The belt on a robot's arm runs round an idler at the arm's tip. We need the piece behind the arm's web that holds the idler's M3 axle screw and lets it be moved to tension the belt.

The screw comes through a slot in the web, 3.4 mm wide, that runs along the arm. Datum: the screw's axis in its working place, on the web's rear face. Behind the web is a pocket 13 mm deep, whose end wall stands 6.5 mm toward the tip. An M3 adjusting screw comes through that wall, 7.5 mm above the datum and 5 mm behind the web.

Each belt run is set to 18 N. The idler must go 14 mm inward so that the belt passes its flanges, and have 2 mm outward for later stretch. 40 a year.

Two runs at 18 N pull the idler inward with 36 N, and the adjusting screw has to hold that while the axle screw clamps. So this is a small block with two M3 threads at right angles: one across the arm for the axle, one along it for adjustment. They sit 7.5 mm apart, which leaves 4.5 mm of metal between the holes.

Along the arm the block is 9 mm long. Its front face is then 4.5 mm from the axle, and the remaining 2 mm to the end wall are the take-up asked for. It is 10 mm thick in a 13 mm pocket, so it stays below the arm's surface, and its flat side slides on the web.

The height of 17.5 mm leaves 3.5 mm of wall outside each hole. It is milled from 6061 aluminium; 36 N is little for M3 threads of this length.

The part in FreeCAD (millimetres):

```python
"""Y tension block. The origin lies on the axle screw's axis, 5 mm behind the web: the web's rear face is y = 5, the arm's tip is toward -x, and z is up."""

import FreeCAD as App
import Part
from FreeCAD import Vector

LEFT = Vector(-1, 0, 0)
FRONT = Vector(0, -1, 0)

Y_TENSION = dict(length=9, thick=10, screw=3, jack=3, rise=7.5)


def holes(points, out, d, depth):
    """Holes from the face that looks toward out."""
    return [Part.makeCylinder(d / 2, depth, p, out * -1) for p in points]


tension = Y_TENSION

length, thick, screw, jack, rise = (tension[size] for size in ("length", "thick", "screw", "jack", "rise"))
bottom, top = -screw - 2, rise + jack + 2
block = Part.makeBox(length, thick, top - bottom, Vector(-length / 2, -thick / 2, bottom))
block = block.cut(holes([Vector(0, -thick / 2, 0)], FRONT, screw, thick))
block = block.cut(holes([Vector(-length / 2, 0, rise)], LEFT, jack, length))

result = block
Part.show(result)
```
